A crane's control handle hangs on the hoist rope and must turn freely under it. This part joins the rope to the handle's thrust bearing. Heights are from the upper face of the handle's top plate, which turns below it.
- Thrust bearing 20 × 35 × 10 mm, from 8 to 18 mm; the handle hangs on its upper side.
- Plain bush, 20 mm bore, from 18 to 28 mm.
- Slip ring, 20 mm bore, from 29 to 73 mm, clamped on this part.
- Plastic cover, with a 9 mm roof from 84 to 93 mm. It must stay with the rope and not lift.
- Rope's end: an M10 × 20 stud above a 2.5 mm pair of locking washers, tightened with spanners on site.
- Load: 1,030 N in the proof test. Nothing else holds the load if this part fails.
- 120 a year, indoors.

The whole load passes through this one piece, so I use 42CrMo4 although the stress is low. The weakest section is at the circlip's groove, round the threaded hole: 1,030 / 184 mm² = 6 MPa.

It is turned as one piece with its head, so no thread or pin has to join the two. The head is 32 mm across and 7.5 mm thick. It carries the thrust bearing and stays 0.5 mm clear of the top plate. The shank is just under 20 mm, for bearing, bush and slip ring alike, and ends at 105 mm.

From 84 mm up it has two flats, 16 mm apart. The lower part keys the cover's roof, so that the cover turns with the rope. A circlip groove at 93 mm holds the roof down. Above it nearly 11 mm of flat is left for a spanner. The M10 thread is 23 mm deep, more than the stud reaches.

The part in build123d (millimetres):

```python
"""Swivel stem. Its flats key the neck and, above that, take a spanner while the rope's stud is tightened."""

from functools import cache
from math import cos, radians, sin
from build123d import *

PITCH = {3: 0.5, 4: 0.7, 5: 0.8, 6: 1, 8: 1.25, 10: 1.5, 12: 1.75, 16: 2}
NECK_TOP = 93
NECK_ROOF = 9
STEM_D, STEM_HEAD_D, STEM_HEAD, STEM_TOP, STEM_FLATS, STEM_THREAD = 20, 32, (0.5, 8), 105, 16, 23
CIRCLIP, CIRCLIP_GROOVE = (19, 25, 1.2), 1.3  # DIN 471 20 x 1.2
DOWN = (Align.CENTER, Align.CENTER, Align.MAX)
CUT = Mode.SUBTRACT


def polar(radius, angle):
    return radius * cos(radians(angle)), radius * sin(radians(angle))


def circle_of(diameter, count, start=0):
    return [polar(diameter / 2, start + 360 * k / count) for k in range(count)]


def pair(distance, centre=(0, 0), angle=0):
    return [(centre[0] + x, centre[1] + y) for x, y in circle_of(distance, 2, angle)]


def half_section(points, bevel=0.5):
    """The (radius, z) outline of a round piece, its square outer corners broken by bevel."""
    ring = [Vector(*p) for p in points]
    sense = sum(a.cross(b).Z for a, b in zip(ring, ring[1:] + ring[:1]))
    outline = []
    for a, b, c in zip(ring[-1:] + ring, ring, ring[1:] + ring[:1]):
        before, after = (a - b).normalized(), (c - b).normalized()
        size = min(bevel, 0.45 * (a - b).length, 0.45 * (c - b).length)
        broken = size and b.X > 0 and abs(before.dot(after)) < 0.2 and after.cross(before).Z * sense > 0
        outline += [b + before * size, b + after * size] if broken else [b]
    with BuildSketch(Plane.XZ) as section:
        Polygon(*outline, align=None)
    return section.sketch


def ring_section(bore, outside, length, bevel=0.3):
    return half_section([(bore / 2, 0), (outside / 2, 0), (outside / 2, length), (bore / 2, length)], bevel)


def tap_drill_depth(size, depth):
    return depth + 2 * PITCH[size]


@cache
def tapped(size, depth):
    """A blind thread below z = 0, with the rest of its tap-drill hole."""
    core, bottom = (size - PITCH[size]) / 2, tap_drill_depth(size, depth)
    with BuildPart() as cutter:
        revolve(half_section([(0, 0), (size / 2, 0), (size / 2, -depth), (core, -depth), (core, -bottom), (0, -bottom - 0.6 * core)], 0), Axis.Z)
    return cutter.part


def spanner_flats(across, top, length):
    """Two flats that face along y, from z = top down."""
    with Locations(*[(x, y, top) for x, y in pair(2 * across, angle=90)]):
        Box(2 * across, across, length, align=DOWN, mode=CUT)


STEM_SHOULDER = NECK_TOP - NECK_ROOF


@cache
def plain_ring(bore, outside, length, bevel=0.0):
    with BuildPart() as ring:
        revolve(ring_section(bore, outside, length, bevel), Axis.Z)
    return ring.part


shank = STEM_D / 2 - 0.015
with BuildPart() as stem:
    revolve(half_section([(0, STEM_HEAD[0]), (STEM_HEAD_D / 2, STEM_HEAD[0]), (STEM_HEAD_D / 2, STEM_HEAD[1]), (shank, STEM_HEAD[1]), (shank, STEM_TOP), (0, STEM_TOP)]), Axis.Z)
    with Locations((0, 0, NECK_TOP)):
        add(plain_ring(CIRCLIP[0], CIRCLIP[1], CIRCLIP_GROOVE), mode=CUT)
    with Locations((0, 0, STEM_TOP)):
        add(tapped(10, STEM_THREAD), mode=CUT)
    spanner_flats(STEM_FLATS, STEM_TOP, STEM_TOP - STEM_SHOULDER)

result = stem.part
```
